Beside the parts bin of a robot training bench we want a holder that keeps one round practice part upright, ready for the gripper. The part is up to 15 mm thick, and at least 50 mm of its length should be held.

The holder stands on a 3 mm plate; take the point under its middle as datum. Two M4 x 10 countersunk screws come up through the plate at X = -11 and +11 mm. The bin is 105 mm in diameter, with its axis at X = 13, Y = 66 mm, and its lid's top is 148 mm above the plate. The holder must clear it, and its top should be level with the lid.

A clumsy program can push the top sideways with 40 N. Indoor use. Forty a year.

This is a block with three holes, so I saw it from 38 x 25 mm flat bar in 6061 and drill it in a jig. A tube with a welded foot would take more steps for the same job.

The length is 148 mm, to finish level with the lid. The 38 mm wide side faces the bin: its face stands 12.5 mm from the middle, and the bin begins 13.5 mm away, which leaves 1 mm.

A 16 mm hole, 60 mm deep, takes the practice part with 1 mm of play and leaves 4.5 mm of wall at the thinnest place. Two M4 threads in the foot, 22 mm apart, take the 7 mm of screw that passes the plate.

A push of 40 N at the top makes 5.9 N·m. Tilting over the narrow side, that pulls each screw with 5.9 / 0.0125 / 2 = 240 N, which M4 holds easily. Tumbling breaks the edges before painting.

The model, in CadQuery:

```python
"""Feeder column."""

import cadquery as cq

PITCH = {2: 0.4, 2.5: 0.45, 3: 0.5, 4: 0.7, 5: 0.8, 6: 1, 8: 1.25, 12: 1.75}
TAP_DRILL = {2: 1.6, 2.5: 2.05, 3: 2.5, 4: 3.3, 5: 4.2, 6: 5, 8: 6.8, 12: 10.2}
HOPPER_H = 82
FUNNEL_H = 66
FEEDER_T = 3
COLUMN = (38, 25, FUNNEL_H + HOPPER_H)
COLUMN_BORE = 16


def tapped(body, points, thread, reach):
    """Blind threads for screws that go in by reach."""
    depth = round(reach + 1.5 * PITCH[thread] + 0.2, 1)
    run_out = round(1.5 * PITCH[thread] + 0.2, 1)
    return (
        body.pushPoints(points).circle(thread / 2).cutBlind(depth)
        .pushPoints(points).circle(TAP_DRILL[thread] / 2).cutBlind(depth + run_out)
    )


COLUMN_SCREWS = (-11, 11)

column = cq.Workplane("XY").box(*COLUMN, centered=(True, True, False))
column = tapped(column, [(x, 0) for x in COLUMN_SCREWS], 4, 10 - FEEDER_T)
column = column.faces(">Z").workplane(origin=(0, 0, COLUMN[2])).hole(COLUMN_BORE, 60)

result = column
```
